On a small robot tool, a crossbar passes under a spine at right angles, and this part joins the two and keeps them square. Both are 20 × 20 mm profiles with a 6 mm slot, 6.5 mm deep, down the middle of each side, and their facing sides may stand at most 5 mm apart. In each facing slot lies a nut with two M5 threads, 15 mm either side of the crossing, running from 0.4 to 5.6 mm inside the profile's face; the cap screws have Ø8.5 mm heads. With the screws loose, either bar must slide along its own length. The joint carries about 10 N, acting up to 60 mm below the crossbar's top. Other parts leave 30 mm free around the crossing, and 600 are needed a year.

Squareness should come from the shape, not from screw friction. I mill a groove 20.2 mm wide and 3.5 mm deep in each face of a 10 mm plate of 6061-T6, one at right angles to the other. Each bar lies in its groove with 0.2 mm of play, so it slides when loose and cannot turn far. A 3 mm web remains between the bars.

The outline is 40 mm square with 6 mm corner chamfers. Four Ø5.5 mm holes lie 15 mm from the centre, two over each nut. Each screw head then sits on the full-height land beside the other bar, 15 − 4.25 − 10 = 0.75 mm clear of it. Under the head are 3 + 3.5 = 6.5 mm of metal, so an M5 × 12 screw reaches 5.5 mm into the slot: nearly the whole nut thread, without touching the slot's floor.

Each groove needs one set-up. Chamfers of 0.4 mm at the groove mouths help the bars in.

The model, in OpenSCAD:

```openscad
// Cross connector. The spine lies in the upper groove, along y, and a crossbar in the lower one, along x.

$fn = 96;

clearance_5 = 5.5;
lead_in = 0.4;  // chamfer on the groove mouths
bar = 20;
connector = 40;
connector_corner = 6;
connector_groove = 3.5;
connector_web = 3;
connector_screw = 15;
connector_t = connector_web + 2 * connector_groove;
groove_w = bar + 0.2;
eps = 0.01;

module connector_outline() {
    inner = connector - 2 * connector_corner;
    hull() {
        square([connector, inner], center = true);
        square([inner, connector], center = true);
    }
}

// upper groove, along y
module groove() {
    w = groove_w / 2;
    floor_z = connector_web / 2;
    top = connector_t / 2;
    rotate([90, 0, 0])
        linear_extrude(connector + 2 * eps, center = true)
            polygon([
                [w, floor_z],
                [w, top - lead_in],
                [w + lead_in, top],
                [w + lead_in, top + eps],
                [-w - lead_in, top + eps],
                [-w - lead_in, top],
                [-w, top - lead_in],
                [-w, floor_z]
            ]);
}

difference() {
    linear_extrude(connector_t, center = true)
        connector_outline();

    groove();
    rotate([180, 0, 90])
        groove();

    for (a = [0 : 90 : 270])
        rotate([0, 0, a])
            translate([connector_screw, 0, 0])
                cylinder(d = clearance_5, h = connector_t + 2 * eps, center = true);
}
```
